- Drives a 21.5 kg pipe crawler through wet, greasy pipes, down to 150 mm bore.
- Sits on a steel hub of 58 mm diameter, 20 mm wide. The hub's inner face is 42.5 mm from the crawler's centre plane.
- A larger wheel may be bolted on at 62.5 mm from that plane; the tyre must end short of it.
- The crawler's belly hangs 33 mm below the axle and needs at least 8 mm of clearance on a flat floor.
- Up to 11 N m of drive torque, if the other wheel on that side hangs free.
- In a 150 mm pipe it should bear near its tread, not on its outer edge.
- 600 a year.

Grip in slime calls for soft rubber with edges. A soft nitrile rubber, about 60 Shore A, is vulcanised straight onto the hub; 600 a year pays for the mould. The bond carries 11 N m / 29 mm = 379 N over 3,370 mm², only 0.11 MPa, so it needs no keys.

Natural rubber would bond to the steel in the same way, but it swells and softens in fat and oil, and these pipes are greasy. Nitrile withstands both.

A radius of 43.5 mm leaves 10.5 mm under the belly. The tyre is 18.5 wide and ends 1.5 short of the outer wheel.

The crown is flat for 10.5 mm, then slopes to a radius of 32 at the outer face. In a 150 mm pipe the tyre stands on the rounded corner between the two, and the slope follows the wall to about 1 mm. A straight cylinder would ride on its outer edge.

Thirty-two grooves, 3.4 wide and 3 deep, run across crown and shoulder. On the crown they leave lands of about 5 mm, with 11.5 mm of rubber under the grooves.

The part in CadQuery (millimetres):

```python
"""Inner tyre. Toothed, with its shoulder shaped to a 150 pipe.

Nitrile rubber, about 60 Shore A, vulcanised onto the steel hub; natural rubber would swell in grease.

z runs outward along the axle from the hub's inner face, 42.5 from the crawler's centre plane.
"""

import cadquery as cq

SMALL_R = 43.5
SMALL_CROWN = 10.5
SMALL_WIDE = 18.5
SMALL_RIM = 32
TREADS, TREAD_WIDTH, TREAD_DEPTH = 32, 3.4, 3
INNER_HUB_R = 29


section = [(INNER_HUB_R, 0), (SMALL_R, 0), (SMALL_R, SMALL_CROWN), (SMALL_RIM, SMALL_WIDE), (INNER_HUB_R, SMALL_WIDE)]
floor = SMALL_R - TREAD_DEPTH
tread = [(floor, -1), (SMALL_R + 1, -1), (SMALL_R + 1, SMALL_WIDE + 1), (SMALL_RIM + 0.5, SMALL_WIDE + 1), (SMALL_RIM + 0.5, SMALL_WIDE - 4), (floor, SMALL_CROWN - 1.5)]

groove = cq.Workplane("XZ").polyline(tread).close().extrude(TREAD_WIDTH / 2, both=True)
grooves = cq.Workplane("XY").polarArray(0, 0, 360, TREADS).eachpoint(groove.val())

tyre = (
    cq.Workplane("XZ")
    .polyline(section)
    .close()
    .revolve(360, (0, 0, 0), (0, 1, 0))
    .faces("<Z")
    .edges(cq.selectors.RadiusNthSelector(-1))
    .fillet(1.5)
    .edges("%CIRCLE")
    .filter(lambda e: abs(e.Center().z - SMALL_CROWN) < 0.01)
    .fillet(3)
    .cut(grooves)
)

result = tyre
```
